Between a robot's forearm and its wrist reducer sits a room for two gear trains, running in oil of grade 150; this piece encloses it. Take the rear joint face as zero. Behind it is a plate 244 mm across with a 204 mm spigot, 3 mm long, held to it by two M6 on a 222 mm circle. Twelve M10 bolts on the same circle pass through both pieces from the front. The reducer's flange, 204 mm across, seats at 109 mm. Its 156 mm pilot reaches 20 mm back, and twelve M8 on 188 mm hold it. An O-ring on the pilot seals this joint, and anaerobic sealant the flat one at the plate. Wheels 130 mm across turn on the axis, with 38 mm pinions 80 mm off it on both sides, all between 7 and 53 mm; a 60 mm hub runs on forwards. A gauge strip 32 mm wide is screwed on 116 mm off the axis at 101 mm. Bending is 2.5 kN m, torque 2.7 kN m. We build 50 yearly.

Nearly everything here is round and on one axis, so the piece is turned from hollow bar in 6061-T6; then three flats are milled, and the holes drilled and tapped. It sits far out on the arm, where light metal helps.

The gear room is 204 mm in diameter and 66 mm deep. The pinions reach 80 + 19 = 99 mm from the axis, which leaves 3 mm, and the same bore takes the plate's spigot. A 21 mm web with a 140 mm opening follows, then the 156 mm reducer seat, 22 mm deep for a 20 mm pilot. The M8 threads are blind and end in the metal of the web, so no oil follows them.

At 244 mm outside, the wall holds the through bolts, with 3.5 mm of metal left towards the gear room. Two M18 oil plugs sit on opposite flats between bolts. A third flat takes the gauge strip.

The model, in build123d:

```python
"""Gear housing."""

import math
from collections import namedtuple
from build123d import *

Seat = namedtuple("Seat", "plane d depth cored fit spots above", defaults=(0, 0, False, ((0, 0),), 0))  # round face or bore
Holes = namedtuple("Holes", "plane spots d depth kind through point", defaults=("drill", False, 140))  # drill, tap or ream
Track = namedtuple("Track", "plane path width depth above", defaults=(0, 0))  # keyway, flat or groove between two points
Round = namedtuple("Round", "outside inside corner tapers", defaults=((), 0, ()))  # turned piece: steps (diameter, up to z) from z = 0, the radius of its two outer edges, and its tapers


def facing(way, x=0, y=0, z=0, turn=0):
    """The plane through a point that looks along an axis."""
    normal = [(way[1] == axis) * (1 if way[0] == "+" else -1) for axis in "XYZ"]
    plane = Plane((x, y, z), x_dir=(0, 1, 0) if way[1] == "X" else (1, 0, 0), z_dir=normal)
    return Plane(plane.location * Rot(0, 0, turn)) if turn else plane


def polar(radius, angle, x=0, y=0):
    return x + radius * math.cos(math.radians(angle)), y + radius * math.sin(math.radians(angle))


def circle_of(d, count, start=0):
    return [polar(d / 2, start + 360 * k / count) for k in range(count)]


def faced(plane, d, cored=0, spots=((0, 0),), stock=5):
    """A round face, machined down to its plane."""
    return Seat(plane, d, 0, cored, False, spots, stock)


CENTRE = ((0, 0),)
PITCH = {3: 0.5, 4: 0.7, 5: 0.8, 6: 1, 8: 1.25, 10: 1.5, 12: 1.75, 14: 1.5, 16: 2, 18: 1.5, 20: 1.5, 24: 3, 27: 2, 32: 1.5}
LEAD_IN = 0.5
PLUG_M = 18
GAUGE_REACH = 40
HOLDER_W, HOLDER_T, HOLDER_ARM, HOLDER_TAIL = 32, 8, 70, 12  # the strip that carries a cartridge across a joint
HOLDER_SCREWS = [(-HOLDER_ARM, -9), (-HOLDER_ARM, 9)]
COMPACT_CIRCLE = 188
COMPACT_PILOT = 156
COMPACT_BOLTS = circle_of(COMPACT_CIRCLE, 12)
WRIST_D, WRIST_SPIGOT, WRIST_BOLTS = 244, 204, circle_of(222, 12, 15)
HOUSING_X = -393
A4_X = -284
A4_NOTCH = facing("+Y", -222, 84)
PLATE_SCREWS = circle_of(222, 2)
HOUSING_L = A4_X - HOUSING_X
GEAR_HOUSING = Round([(WRIST_D, HOUSING_L)], [(WRIST_SPIGOT, 66), (140, 87), (COMPACT_PILOT, HOUSING_L)])
HOUSING_DRILLED = {
    "wrist bolts": Holes(facing("+Z", z=HOUSING_L), WRIST_BOLTS, 11, HOUSING_L, "drill", True),
    "case bolts": Holes(facing("+Z", z=HOUSING_L), COMPACT_BOLTS, 8, 19, "tap"),
    "plate screws": Holes(facing("-Z"), PLATE_SCREWS, 6, 14, "tap"),
}
A4_HOLDER = facing("+X", A4_NOTCH.origin.Y + GAUGE_REACH - HOLDER_T, 0, A4_NOTCH.origin.X - HOUSING_X, 90)
HOUSING_PLUGS = {name: facing(way, 0, side * (WRIST_D / 2 - 4), 50) for name, way, side in (("filler", "+Y", 1), ("drain", "-Y", -1))}
HOUSING_CUTS = {
    "holder seat": Track(A4_HOLDER, [(-HOLDER_ARM - HOLDER_TAIL, 0), (-50, 0)], HOLDER_W + 1, 0, 7),
    "holder screws": Holes(A4_HOLDER, HOLDER_SCREWS, 6, 14, "tap"),
    **{name + " face": faced(plane, 30) for name, plane in HOUSING_PLUGS.items()},
    **{name: Holes(plane, CENTRE, PLUG_M, 17, "tap", True) for name, plane in HOUSING_PLUGS.items()},
}


def outline(points, plane=Plane.XY):
    """A closed sketch through (x, y) corners; a third number rounds that corner."""
    with BuildSketch() as sketch:
        turning = sum(a[0] * b[1] - b[0] * a[1] for a, b in zip(points, [*points[1:], points[0]]))
        Polygon(*[p[:2] for p in points][::1 if turning > 0 else -1], align=None)
        for x, y, radius in (p for p in points if len(p) == 3):
            fillet(sketch.vertices().sort_by_distance((x, y, 0))[0], radius)
    return plane * sketch.sketch.face()


def spun(profile, plane=Plane.XY, mode=Mode.ADD):
    """Revolves a (radius, height) profile about the plane's normal."""
    return revolve(outline(profile, Plane(plane.origin, x_dir=plane.x_dir, z_dir=-plane.y_dir)), Axis(plane.origin, plane.z_dir), mode=mode)


def track_sketch(path, width):
    with BuildSketch() as sketch:
        SlotCenterPoint(tuple((a + b) / 2 for a, b in zip(*path)), path[1], width)
    return sketch.sketch.face()


def tap_drill(d):
    return round(d - PITCH[d] + 0.01, 1)


def drilled_depth(holes):
    """Depth of a hole's full diameter: a blind thread has three pitches to spare."""
    return holes.depth + (1 if holes.through else {"tap": 3 * PITCH.get(holes.d, 0), "ream": 1, "drill": 0}[holes.kind])


def cutters(cut):
    """The metal that a face, seat, track or pattern of holes takes away."""
    if isinstance(cut, Track):
        return [extrude(cut.plane.offset(-cut.depth) * track_sketch(cut.path, cut.width), cut.depth + cut.above, dir=cut.plane.z_dir, mode=Mode.PRIVATE)]
    r = cut.d / 2
    if isinstance(cut, Seat):
        mouth = [(r, -LEAD_IN), (r + LEAD_IN + cut.above, cut.above)] if cut.fit else [(r, cut.above)]
        profile = [(0, -cut.depth), (r, -cut.depth), *mouth, (0, cut.above)]
    elif cut.through:
        profile = [(0, -drilled_depth(cut)), (r, -drilled_depth(cut)), (r, 0), (0, 0)]
    else:
        core, deep = tap_drill(cut.d) / 2 if cut.kind == "tap" else r, drilled_depth(cut)
        profile = [(0, -deep - core / math.tan(math.radians(cut.point / 2))), (core, -deep), *([(core, -cut.depth), (r, -cut.depth)] if core < r else []), (r, 0), (0, 0)]
    cutter = spun(profile, mode=Mode.PRIVATE)
    return [place * cutter for place in at_holes(cut)]


def machine(*lists):
    """Takes faces, seats, tracks and holes out of the part in hand."""
    add([cutter for cuts in lists for cut in cuts.values() for cutter in cutters(cut)], mode=Mode.SUBTRACT)


def at_holes(cut, lift=0):
    """A place on each hole of a pattern, lifted by what lies under the screw's head."""
    return [cut.plane.location * Pos(x, y, lift) for x, y in cut.spots]


def stepped(steps):
    """The (radius, z) corners of a list of steps."""
    return [p for (d, z), z0 in zip(steps, [0, *(s[1] for s in steps)]) for p in ((d / 2, z0), (d / 2, z))]


def turned(piece, plane=Plane.XY):
    """Revolves a stepped piece, with a lead-in at both ends of its outside and of its bore."""
    sides = []
    for steps, way in ((piece.outside, -1), (piece.inside or [(0, piece.outside[-1][1])], 1)):
        (r0, z0), *between, (r1, z1) = stepped(steps)
        sides.append([*([(r0 + way * LEAD_IN, z0), (r0, z0 + LEAD_IN)] if r0 else [(0, z0)]), *between, *([(r1, z1 - LEAD_IN), (r1 + way * LEAD_IN, z1)] if r1 else [(0, z1)])])
    if piece.corner:
        sides[0] = [(*edge, piece.corner) for edge in stepped(piece.outside)]
    spun(sides[0] + sides[1][::-1], plane)
    for d, z, face_d, length in piece.tapers:
        spun([(d / 2, z), (face_d / 2, z), (d / 2, z + length)], plane, Mode.SUBTRACT)


with BuildPart() as housing:
    turned(GEAR_HOUSING)
    machine(HOUSING_DRILLED, HOUSING_CUTS)

result = housing.part
```
